Body of a small electric cylinder; six drive one robot hand, so 3,000 a year. Datum: the rod's axis. z = 0 is the rod's cross pin when fully in, z points outward, and y points to the mounting plate.

- Plate face at y = 8, with M2 screws from behind at (x, z) = (3.3, 2) and (-3.3, -7).
- Rod 6.95 mm across, travel up to 12.6 mm. A 3 mm wide key stands out to y = 5.4, z -18.2 to -12.2 when fully in.
- Two thrust bearings, 9 mm across, fill z = -29.3 to -20.3 with the screw's collar.
- Gearmotor nose M10 x 0.5 behind them, adjustable along z.
- Potentiometer 8 x 17.4 mm, underside at y = -4.5, centred at z = -10.65. Its 2.4 mm peg enters the rod at z = -17.2.
- A link 2.4 mm thick swings in the rod's fork, in the y-z plane.
- Over the outer end of one cylinder turns the thumb's hub, up to 7.6 mm across, about an axis along x at y = -7.5, z = 6.5.
- Two 0.5 x 1 mm sensor leads pass the outer end.
- Loads: 370 N along the rod, 128 N sideways at its pin, 49 N mm of torque.
- Room: 6.1 mm to each side of the axis, where a bearing block stands beside one cylinder; links pass another at 6.2 mm.

Thread, bearing seat and rod guide must share one axis, so I mill the body from a single block of 6061 and hard-anodise it, because the rod slides directly in its 7 mm bore. At 12 mm wide, it clears the bearing block by 0.1 mm, and about 1.5 mm of wall stays beside the bearings.

The 370 N pull goes from the front bearing into a shoulder about 1 mm wide: 370 / 26 mm² = 14 MPa. The M10 x 0.5 thread behind lets the motor's nose set the bearings.

One way, 3.1 mm wide, serves the key, the potentiometer's peg and the swinging link. It ends about 1.5 mm short of the shoulder, which therefore stays a full ring.

The top is stepped: 6 mm above the axis over the bearings, 4.5 mm under the potentiometer and 2.2 mm on the nose, which clears the thumb's hub by 1.5 mm. Even there the bore's opening is 5.4 mm wide, so it still holds the rod against the side load. Square 1.3 mm grooves in both flanks take the leads, so one housing suits either side.

CAD program (FreeCAD, mm):

```python
"""Cylinder housing."""

import FreeCAD as App
import Part
from FreeCAD import Vector

RUN = 0.05  # play of the bearings in their seat, and of the key on each side
LEAD_IN = 0.3
ROD_D = 7
ROD_TAIL = -20
ROD_OVERRUN = 0.3
KEY = (3, 3, 6)
BEARING_D = 9
BEARING_W = 4
BEARING_Z = ROD_TAIL - ROD_OVERRUN
SCREW_COLLAR = 1
MOTOR_NOSE_D, MOTOR_PITCH, MOTOR_THREAD, MOTOR_RELIEF, MOTOR_RESERVE = 10, 0.5, 5, 1.6, 0.6  # the nose has so much thread in hand each way to set the bearings
MOTOR_Z = BEARING_Z - 2 * BEARING_W - SCREW_COLLAR
HOUSING_HALF, HOUSING_BASE, HOUSING_R = 6, 8, 1.6
HOUSING_NOSE, HOUSING_TAIL = 7, MOTOR_Z - MOTOR_THREAD
HOUSING_TOPS, HOUSING_STEPS = (-6, -4.5, -2.2), (-19.4, -1.9)  # over the bearings, under the potentiometer, on the nose
WAY_W, WAY_FLOOR = KEY[0] + 2 * RUN, 5.5  # one way for the key, the potentiometer's peg and the link
FLANK_GROOVE, FLANK_GROOVE_AT, FLANK_RUN_OUT = 1.3, (1.9, 1.5), 8  # square, in both flanks; y, and z of its end: it takes the sensor leads past the outer end
HOUSING_SCREWS = [(3.3, 2), (-3.3, -7)]  # x, z
PEG_Z = -17.2


def polygon(points):
    """The face inside a closed polygon."""
    return Part.Face(Part.makePolygon(points + points[:1]))


def slot(x, z, r, y, depth):
    """A slot with its round end about (x, z), open past the nose, from y towards -y."""
    top = HOUSING_NOSE + 1
    a, b = Vector(x - r, y, top), Vector(x - r, y, z)
    c, d = Vector(x + r, y, z), Vector(x + r, y, top)
    wire = Part.Wire([
        Part.LineSegment(a, b).toShape(),
        Part.Arc(b, Vector(x, y, z - r), c).toShape(),
        Part.LineSegment(c, d).toShape(),
        Part.LineSegment(d, a).toShape(),
    ])
    return Part.Face(wire).extrude(Vector(0, -depth, 0))


(rear, deck, nose), (rear_end, deck_end) = HOUSING_TOPS, HOUSING_STEPS
housing = Part.makeBox(2 * HOUSING_HALF, HOUSING_BASE - rear, HOUSING_NOSE - HOUSING_TAIL,
                       Vector(-HOUSING_HALF, rear, HOUSING_TAIL))
housing = housing.makeFillet(HOUSING_R, [e for e in housing.Edges if e.BoundBox.YLength > 1])

steps = [(rear - 1, rear_end), (deck, rear_end), (deck, deck_end), (nose, deck_end), (nose, HOUSING_NOSE + 1), (rear - 1, HOUSING_NOSE + 1)]
housing = housing.cut(polygon([Vector(-30, y, z) for y, z in steps]).extrude(Vector(60, 0, 0)))

# the gearmotor's thread, the bearing seat and the rod's guide, in line
r, core, seat, guide, c = MOTOR_NOSE_D / 2, (MOTOR_NOSE_D - MOTOR_PITCH) / 2, (BEARING_D + RUN) / 2, ROD_D / 2, LEAD_IN
thread_end = MOTOR_Z - MOTOR_RELIEF + MOTOR_RESERVE
section = [(0, HOUSING_TAIL), (core + 1.5 * c, HOUSING_TAIL), (r, HOUSING_TAIL + core + 1.5 * c - r), (r, thread_end), (core, thread_end), (core, MOTOR_Z - 0.2), (seat, MOTOR_Z + 0.2),
           (seat, BEARING_Z), (guide, BEARING_Z), (guide, HOUSING_NOSE - c), (guide + c, HOUSING_NOSE), (0, HOUSING_NOSE)]
housing = housing.cut(polygon([Vector(x, 0, z) for x, z in section]).revolve(Vector(0, 0, 0), Vector(0, 0, 1), 360))

housing = housing.cut(slot(0, PEG_Z, WAY_W / 2, WAY_FLOOR, 15))

for x in (s * (HOUSING_HALF - FLANK_GROOVE + FLANK_RUN_OUT) for s in (-1, 1)):
    housing = housing.cut(slot(x, FLANK_GROOVE_AT[1], FLANK_RUN_OUT, FLANK_GROOVE_AT[0] + FLANK_GROOVE / 2, FLANK_GROOVE))

for x, z in HOUSING_SCREWS:
    housing = housing.cut(Part.makeCylinder(1, 4.2, Vector(x, HOUSING_BASE, z), Vector(0, -1, 0)))

result = housing.removeSplitter()
Part.show(result)
```
